A field machine steers by satellite. Its receiver must stand high and steady, above two people and their equipment.

- Foot: the flat top of a steel cross beam, 50 mm wide. This is the datum.
- Just above the beam it passes a notch in a deck. From the centre line, the notch leaves 28 mm to each side and to the rear.
- Top: a steel plate is welded on at 935 mm. With the receiver it weighs 0.9 kg.
- A 0.45 kg camera faces rearward. Two M5 screws hold it, 823 and 907 mm up.
- Side shocks of 2 g; the receiver may sway by 5 mm at most.
- Open weather.
- 25 a year.

Sway decides the section. A 40 x 40 x 3 mm box tube in S355 is equally stiff both ways and gives flat faces for the camera and the welds. It passes the notch with 8 mm to spare at each side.

Counting the head's 1.4 kg and about 1.2 kg of the tube's own mass at the top, a 2 g shock is 51 N. The top is 70 N/mm stiff, so it moves 0.7 mm.

The tube is sawn square to 935 mm and welded to the beam. Two 7 mm holes in the rear wall only, at 823 and 907 mm, take M5 blind rivet nuts, since no spanner reaches inside. They are drilled in a jig, and the tube is powder coated with the frame.

CAD program (OpenSCAD, mm):

```openscad
// Mast.

$fn = 96;

RIVET_NUT_HOLE = 7;
TOP_Z = 1700;
MAST = [40, 40, 3];
MAST_TOP = 2635;
CAMERA_Z = 2565;
CAMERA_SCREWS = [-42, 42];

eps = 0.01;


module centred(width, height, radius) {
    offset(r = radius)
        square([width - 2 * radius, height - 2 * radius], center = true);
}


// A box tube along z from 0.
module box_tube(section, length) {
    width = section[0];
    height = section[1];
    wall = section[2];
    linear_extrude(length)
        difference() {
            centred(width, height, 2 * wall);
            centred(width - 2 * wall, height - 2 * wall, wall);
        }
}


difference() {
    box_tube(MAST, MAST_TOP - TOP_Z);
    for (z = CAMERA_SCREWS)
        translate([0, -MAST[1] / 2 + MAST[2] + eps, CAMERA_Z - TOP_Z + z])
            rotate([90, 0, 0])
                cylinder(d = RIVET_NUT_HOLE, h = MAST[2] + 2 * eps);
}
```
